The nose motor of an indoor racing quadcopter hangs under this arm, which carries its 22 N of lift and 0.35 N m of torque back to the frame. Measured from the motor's axis, the motor takes four M3 screws on a 13.4 mm square; two frame plates 6 mm apart grip the arm with four M3 bolts on a 30.5 mm square centred 107 mm behind, and a cross beam's edge lies 134 mm behind; two camera struts bolt on top with M3 at 35.5 mm ahead and 16.5 mm to each side, and cover screws pass 21.5 mm ahead at the same width. A speed controller, 17 by 32 mm, lies on top 58 mm behind the axis and sends three 2.4 mm leads down to the motor through an oval rubber grommet made for a 13 × 18 mm hole in 6 mm plate, covers close the space 52 mm ahead and sweep back 30 degrees, the workshop has no carbon-fibre plate, and 40 arms are needed a year.

The plates' spacing fixes the thickness at 6 mm, so the arm is a flat piece routed from plate. With carbon fibre ruled out, 7075-T6 gives 72 GPa and a yield near 500 MPa.

Behind the motor the arm is 32 mm wide. An oval slot, 13 × 18 mm and centred 31 mm behind the axis, takes the grommet, which keeps the three leads off the aluminium edge, and leaves 19 mm of metal beside it.

Three pockets, 20 mm wide and 4.5 mm deep, save about 26 g. They're cut from below, so the top stays flat for the speed controller. Ahead of the plates, the weakest section is near the rear of the middle pocket, 75 mm from the motor: 22 N × 75 mm = 1.65 N m gives 18 MPa. Stiffness matters more than strength here.

The rear end stops 0.2 mm short of the beam, so the plates' bolts set its place. Bolt holes are 3.2 mm; the two for the cover screws are 3.6 mm, to take up the cover's scatter.

The model, in CadQuery:

```python
"""Front arm: y runs forward, with the motor's axis at y = 137, and the underside is z = 0."""

import math
import cadquery as cq

FRONT_Y = 137
MOTOR_CIRCLE = 19  # standard 19 x 19 motor foot: four M3 on a 19 mm bolt circle
MOTOR_HOLES = MOTOR_CIRCLE / math.sqrt(2)
ARM_T = 6
LOOSE_HOLE = 3.6
M3_HOLE = 3.2
SHAFT_HOLE = 8
CORNER_R = 2
BUTT_GAP = 0.2
BEAM_Y, BEAM_W = -10, 26
BEAM_FRONT = BEAM_Y + BEAM_W / 2


def pairs(*places):
    """Each place and its twin on the left."""
    return [(side * x, y) for x, y in places for side in (1, -1)]


def whole(half):
    """A symmetric outline from its right half."""
    return [*half, *((-x, y) for x, y in reversed(half) if x)]


def square(x, y, side):
    return [(x + dx, y + dy) for dx in (-side / 2, side / 2) for dy in (-side / 2, side / 2)]


FRONT_ARM_HALF = [(21, BEAM_FRONT + BUTT_GAP), (21, 52), (16, 62), (16, 110), (22, 122), (22, 176), (0, 188)]
NOSE_BOLT = (16.5, 172.5)
NOSE_BOSS = (16.5, 158.5)
WIRE_SLOT_Y = 106
WIRE_SLOT = (13, 18)
WIRE_SLOT_R = 5
POCKET_DEPTH, POCKET_R = 4.5, 3.5
FRONT_ARM_POCKETS = [(31, 20, 44), (75, 20, 34), (165, 20, 28)]  # y, width, length
FC_Y = 30
FC_HOLES = 30.5
FC_SCREWS = square(0, FC_Y, FC_HOLES)


def rounded_block(y, width, length, height, radius):
    """A block with rounded corners, standing on the underside."""
    return (
        cq.Workplane("XY", origin=(0, y, 0))
        .box(width, length, height, centered=(True, True, False))
        .edges("|Z")
        .fillet(radius)
    )


arm = (
    cq.Workplane("XY")
    .polyline(whole(FRONT_ARM_HALF))
    .close()
    .extrude(ARM_T)
    .edges("|Z")
    .fillet(CORNER_R)
)
arm = arm.cut(rounded_block(WIRE_SLOT_Y, *WIRE_SLOT, ARM_T, WIRE_SLOT_R))
for y, width, length in FRONT_ARM_POCKETS:
    arm = arm.cut(rounded_block(y, width, length, POCKET_DEPTH, POCKET_R))

arm = (
    arm.faces(">Z")
    .workplane(origin=(0, 0, ARM_T))
    .pushPoints(FC_SCREWS + pairs(NOSE_BOLT) + square(0, FRONT_Y, MOTOR_HOLES))
    .hole(M3_HOLE)
    .pushPoints(pairs(NOSE_BOSS))
    .hole(LOOSE_HOLE)
    .pushPoints([(0, FRONT_Y)])
    .hole(SHAFT_HOLE)
)

result = arm
```
